This joins a carbon arm tube, 30 mm outside with a 1 mm wall, to a folding hinge. Measure x along the arm from the pivot and z up from it. The tube's axis is at z 3.5, and the tube may be cross-drilled. Its inner end has a 0.6 mm chamfer outside.

The hinge has two cheeks 20 mm apart with a 5 mm pin. Their stop faces meet the arm at x 5.5, and the inner edges of these faces are chamfered 0.7 mm. With the arm up, a 2.5 mm safety pin goes through cheeks and arm at x 0, z 10.5. A sprung lock presses down between the cheeks on a surface at z 3.3, parallel to the arm, from x -11 to -16; above that surface it needs everything behind x -7, and from 2 mm higher up everything behind x -4.

Thrust of 108 N acts 452 mm out and pulls about 4 kN through the pin; landing gives 24 N downward. Propeller torque must not twist the tube. Three leads come out of the tube and pass under the pin through at least 8 x 10 mm. A broken tube gets replaced in the field. Quantity: 1,200 a year.

Two 4.5 mm ears take the pin. At 4 kN they see 89 MPa of bearing pressure, so I mill the part from 7075-T6 and hard anodise it. Their pull reaches the barrel through a 6 mm floor, with a 4 mm gusset radius under the ears, where thrust pulls hardest. The ears run back as tails to x -17, and the lock lies on those.

The barrel is 33 mm outside and takes 31 mm of tube in a 30.1 mm bore. A 1 mm slit runs its whole length and into the lead opening in the floor, so it has no slit end to crack from. It grips at the mouth and less and less toward the floor, which holds the inner end almost at its open size. Two M2.5 screws in a lug below the mouth close it. An M3 cross bolt is the shear pin against twist, and undoing these three screws frees the tube.

The lead opening is 9 x 11 mm, with its edge countersunk where the leads bend over it.

The model, in FreeCAD:

```python
"""Arm socket."""

import math

import FreeCAD as App
import Part
from FreeCAD import Vector

CLEAR = {2.5: 2.7, 3: 3.2}
LEAD_IN = 0.4
CLAMP_PLAY = 0.1  # of a tube in its open clamp
SLIT = 1
SAW_D = 32  # diameter of the saw that cuts the slit
CORNER_R = 2  # milled inside corners
SPOT_D, SPOT_DEPTH = 6.35, 0.25
STOP = 5.5  # from the pivot to both stop faces
BRACKET_WIDTH, CHEEK = 32, 6
CHANNEL = BRACKET_WIDTH - 2 * CHEEK
PIN_D = 5
SAFETY_D, SAFETY_Z = 2.5, 10.5
ARM_D = 30
ARM_OFFSET = 3.5  # the tube's axis above the pivot
SOCKET_D, SOCKET_LENGTH = 33, 37
SOCKET_FLOOR = 6  # carries the ears' pull out to the barrel
SOCKET_MOUTH = STOP + SOCKET_LENGTH
BOLT_X = 22.5
BOLT_SLIT_HOLE = 3.5  # the bolt's lower hole lies on the slit, and narrows as the clamp closes
LUG_LENGTH, LUG_WIDTH, LUG_REACH, LUG_R = 13, 10, 22.5, 3
LUG_SCREW_Z = ARM_OFFSET - 19.5
LUG_SCREWS = [SOCKET_MOUTH - LUG_LENGTH / 2 + x for x in (-3.25, 3.25)]
SOCKET_SAW_Z = ARM_OFFSET - LUG_REACH - 6  # the path of the saw's centre: the slit runs right through into the cable way, so that the barrel closes on the tube
EAR_T, EAR_TOP, EAR_BOTTOM, EAR_BACK, EAR_R = 4.5, 14.5, -5.25, -3.5, 4
EAR_OUT = CHANNEL / 2 - 0.15
ROOT_R, GUSSET_R = 0.76, 4  # in the bore and at the ears' roots, and under the ears, where thrust pulls hardest
TAIL_END, TAIL_TOP, TAIL_ROOT_R, TAIL_TIP_R = -17, 3.3, 3.3, 0.8
CABLE_WAY, CABLE_WAY_Z = (11, 9), -4  # through the socket's floor
CABLE_LIP_D, CABLE_LIP_Z = 9.4, -5.5  # countersink of the edge that the leads bend over

X, Y, Z = Vector(1, 0, 0), Vector(0, 1, 0), Vector(0, 0, 1)
mouth = Vector(SOCKET_MOUTH, 0, ARM_OFFSET)


def lugged_ring(d, width, reach, root):
    """A round section with a clamp lug toward -z."""
    # centre of the root's arc, which touches the lug's side and the round
    root_y = width / 2 + root
    root_down = math.sqrt((d / 2 + root) ** 2 - root_y ** 2)
    touch = d / 2 / (d / 2 + root)
    half = math.atan2(root_down, root_y) / 2
    side = [
        (width / 2, reach),
        (width / 2, root_down),
        (root_y - root * math.cos(half), root_down - root * math.sin(half)),
        (root_y * touch, root_down * touch),
    ]
    tip1, start1, middle1, end1 = [mouth + Vector(0, -y, -down) for y, down in side]
    tip2, start2, middle2, end2 = [mouth + Vector(0, y, -down) for y, down in side]
    return Part.Face(Part.Wire([
        Part.LineSegment(tip1, tip2).toShape(),
        Part.LineSegment(tip2, start2).toShape(),
        Part.Arc(start2, middle2, end2).toShape(),
        Part.Arc(end2, mouth + Z * (d / 2), end1).toShape(),
        Part.Arc(end1, middle1, start1).toShape(),
        Part.LineSegment(start1, tip1).toShape(),
    ]))


lug = lugged_ring(SOCKET_D, LUG_WIDTH, LUG_REACH, CORNER_R).extrude(X * -LUG_LENGTH)
lug_bottom = ARM_OFFSET - LUG_REACH
lug = lug.makeFillet(LUG_R, [e for e in lug.Edges if abs(e.CenterOfMass.y) < 0.01 and e.CenterOfMass.z < lug_bottom + 0.01])

# ears and barrel, from the side
corners = [(STOP, EAR_TOP), (EAR_BACK, EAR_TOP), (EAR_BACK, TAIL_TOP), (TAIL_END, TAIL_TOP), (TAIL_END, EAR_BOTTOM), (STOP, EAR_BOTTOM)]
low, high = ARM_OFFSET - SOCKET_D, ARM_OFFSET + SOCKET_D
outline = corners + [(STOP, low), (SOCKET_MOUTH, low), (SOCKET_MOUTH, high), (STOP, high), corners[0]]
side_view = Part.Face(Part.makePolygon([Vector(x, -SOCKET_D, z) for x, z in outline]))
socket = side_view.extrude(Y * (2 * SOCKET_D))
for (x, z), radius in zip(corners, (ROOT_R, EAR_R, TAIL_ROOT_R, TAIL_TIP_R, EAR_R, GUSSET_R)):
    corner = Vector(x, 0, z)
    socket = socket.makeFillet(radius, [e for e in socket.Edges if e.CenterOfMass.distanceToPoint(corner) < 0.01])
for d, z in ((SAFETY_D, SAFETY_Z), (PIN_D, 0)):
    socket = socket.cut(Part.makeCylinder(d / 2, 2 * SOCKET_D, Vector(0, -SOCKET_D, z), Y))

# the gaps between and beside the ears
gap = 2 * (EAR_OUT - EAR_T)
for k in (-1, 0, 1):
    slot = Part.makeBox(SOCKET_LENGTH, gap, 2 * SOCKET_D, Vector(STOP - SOCKET_LENGTH, k * (gap + EAR_T) - gap / 2, -SOCKET_D))
    slot = slot.makeFillet(ROOT_R, [e for e in slot.Edges if abs(e.CenterOfMass.z) < 0.01])
    socket = socket.cut(slot)
socket = socket.common(Part.makeCylinder(SOCKET_D / 2, SOCKET_MOUTH - TAIL_END, mouth, -X))

mouths = [
    e for e in socket.Edges
    if isinstance(e.Curve, Part.Circle)
    and abs(e.Curve.Radius - PIN_D / 2) < 0.01
    and abs(abs(e.CenterOfMass.y) - EAR_OUT) < 0.01
]
socket = socket.makeChamfer(LEAD_IN, mouths)
socket = socket.fuse(lug).removeSplitter()

# bore
bore = (ARM_D + CLAMP_PLAY) / 2
tube = Part.makeCylinder(bore, SOCKET_LENGTH - SOCKET_FLOOR, mouth, -X)
tube = tube.makeFillet(ROOT_R, [e for e in tube.Edges if e.CenterOfMass.x < STOP + SOCKET_FLOOR + 0.01])
socket = socket.cut(tube)
socket = socket.cut(Part.makeCone(bore + LEAD_IN, 0, bore + LEAD_IN, mouth, -X))

# cable way
r = CABLE_WAY[1] / 2
top = CABLE_WAY_Z + CABLE_WAY[0] / 2 - r
bottom = CABLE_WAY_Z - CABLE_WAY[0] / 2 + r
way_outline = Part.Wire([
    Part.LineSegment(Vector(STOP, -r, bottom), Vector(STOP, -r, top)).toShape(),
    Part.Arc(Vector(STOP, -r, top), Vector(STOP, 0, top + r), Vector(STOP, r, top)).toShape(),
    Part.LineSegment(Vector(STOP, r, top), Vector(STOP, r, bottom)).toShape(),
    Part.Arc(Vector(STOP, r, bottom), Vector(STOP, 0, bottom - r), Vector(STOP, -r, bottom)).toShape(),
])
socket = socket.cut(Part.Face(way_outline).extrude(X * SOCKET_FLOOR))
socket = socket.cut(Part.makeCone(CABLE_LIP_D / 2, 0, CABLE_LIP_D / 2, Vector(STOP, 0, CABLE_LIP_Z), X))

# bolt
for size, way in ((CLEAR[3], 1), (BOLT_SLIT_HOLE, -1)):
    spot = Vector(BOLT_X, 0, ARM_OFFSET + way * (SOCKET_D / 2 - SPOT_DEPTH))
    socket = socket.cut(Part.makeCylinder(size / 2, SOCKET_D, Vector(BOLT_X, 0, ARM_OFFSET), Z * way))
    socket = socket.cut(Part.makeCylinder(SPOT_D / 2, SOCKET_D / 2, spot, Z * way))

# slit and lug screws
socket = socket.cut(Part.makeBox(SOCKET_LENGTH, SLIT, SAW_D, Vector(STOP, -SLIT / 2, SOCKET_SAW_Z - SAW_D / 2)))
for size, way in ((CLEAR[2.5], 1), (2.5, -1)):
    for x in LUG_SCREWS:
        socket = socket.cut(Part.makeCylinder(size / 2, LUG_WIDTH, Vector(x, 0, LUG_SCREW_Z), Y * way))

result = socket.removeSplitter()
Part.show(result)
```
